Two side pieces hold the foot of a lifting cart's aluminium mast in its steel frame. This brief is for one of them, 400 a year.

Positions are given rearward from the mast's front face and upward from the base plate's top:
- The mast is 110 mm deep. It can be gripped by M8 nuts in a side slot 97 mm back.
- The base plate ends 116 mm back.
- A cross tube runs from 141 to 191 mm back, with its underside 71 mm up. The piece must take 1,500 N from it, pressing down on the piece.
- A sloping panel's underside runs from (141, 80) to (112, 119).
- Battery cables cross behind, 183 mm back.
- Motor and switch leads must pass through sideways near (124, 71), as a bundle up to 16 x 24 mm.
- A battery stands 7 mm from the mast's side, with a 2 mm pad in between.

Only 5 mm is left between mast and pad, and all the forces lie in one plane, so a flat 5 mm plate in S235 does it. It is laser-cut and, at about 98 x 119 mm, small enough to tumble. Its edges follow base plate, tube and panel, which gives straight weld seams to all three.

The rear runs out as a hook under the tube, to 176 mm, which leaves 7 mm to the battery cables. At the tube's front edge the hook is 51 mm deep. It sees 1,500 x 17.5 = 26 N m there, or about 12 MPa, so the plate is not short of strength.

Two 9 mm holes for M8 screws sit 24 and 101 mm up. Their 77 mm spacing lets them resist the mast's tilting as well as clamp it. The leads pass through an oval hole, 18 x 26 mm, whose rounded ends suit a rubber grommet.

CAD program (CadQuery, mm):

```python
"""Socket cheek. Clamps one side of the mast and hooks under the cross member. Its x runs rearward from the mast's front face, and its y up from the floor, 84 below the base plate's top."""

import math
import cadquery as cq

PLATE = 5
CLEAR = {3: 3.4, 4: 4.5, 5: 5.5, 6: 6.6, 8: 9, 10: 11}  # clearance holes, ISO 273
TUBE_H = 30
DECK_Z = 185
SLOPE = 34
CROSS_Y = 141  # the cross member's front face
PLATE_TOP = 84
PLATE_DEPTH = 116
SOCKET_SCREWS_Z = (108, 185)
SOCKET_FRONT, SOCKET_TOP, SOCKET_REAR = 78, 203, 176  # the batteries' link passes behind the cheeks
CABLE_SLOT_Y, CABLE_SLOT_Z, CABLE_SLOT_W, CABLE_SLOT_H = 124, 155, 18, 26
COVER_WALL = 2.1
COVER_FOOT = (2, 84.5)
COVER_CROWN = (62, 279)
COVER_HEEL_Y = 139
PANEL_T = 4
TSLOT_Y = 97


def tan(degrees):
    return math.tan(math.radians(degrees))


COVER_HEEL = (COVER_HEEL_Y, COVER_FOOT[1] + (COVER_HEEL_Y - COVER_FOOT[0]) * tan(SLOPE))
BACK_WAY = cq.Vector(COVER_CROWN[0] - COVER_HEEL[0], COVER_CROWN[1] - COVER_HEEL[1], 0).normalized()
PANEL_AT = cq.Vector(*COVER_HEEL, 0) - cq.Vector(BACK_WAY.y, -BACK_WAY.x, 0) * (COVER_WALL + PANEL_T)


def under_panel(y):
    """The height of the rear panel's underside."""
    return PANEL_AT.y + (y - PANEL_AT.x) * BACK_WAY.y / BACK_WAY.x


shoulder_y = PANEL_AT.x + (SOCKET_TOP - PANEL_AT.y) * BACK_WAY.x / BACK_WAY.y
tube_low = DECK_Z - TUBE_H
cheek = (
    cq.Workplane("XY")
    .polyline([
        (SOCKET_FRONT, PLATE_TOP),
        (PLATE_DEPTH, PLATE_TOP),
        (SOCKET_REAR, tube_low - 24),
        (SOCKET_REAR, tube_low),
        (CROSS_Y, tube_low),
        (CROSS_Y, under_panel(CROSS_Y)),
        (shoulder_y, SOCKET_TOP),
        (SOCKET_FRONT, SOCKET_TOP),
    ])
    .close()
    .pushPoints([(TSLOT_Y, z) for z in SOCKET_SCREWS_Z])
    .circle(CLEAR[8] / 2)
    .pushPoints([(CABLE_SLOT_Y, CABLE_SLOT_Z)])
    .slot2D(CABLE_SLOT_H, CABLE_SLOT_W, 90)
    .extrude(PLATE)
    .edges(cq.selectors.NearestToPointSelector((SOCKET_REAR, tube_low - 24, PLATE / 2)))
    .fillet(5)
    .edges(cq.selectors.NearestToPointSelector((SOCKET_FRONT, SOCKET_TOP, PLATE / 2)))
    .fillet(10)
)

result = cheek
```
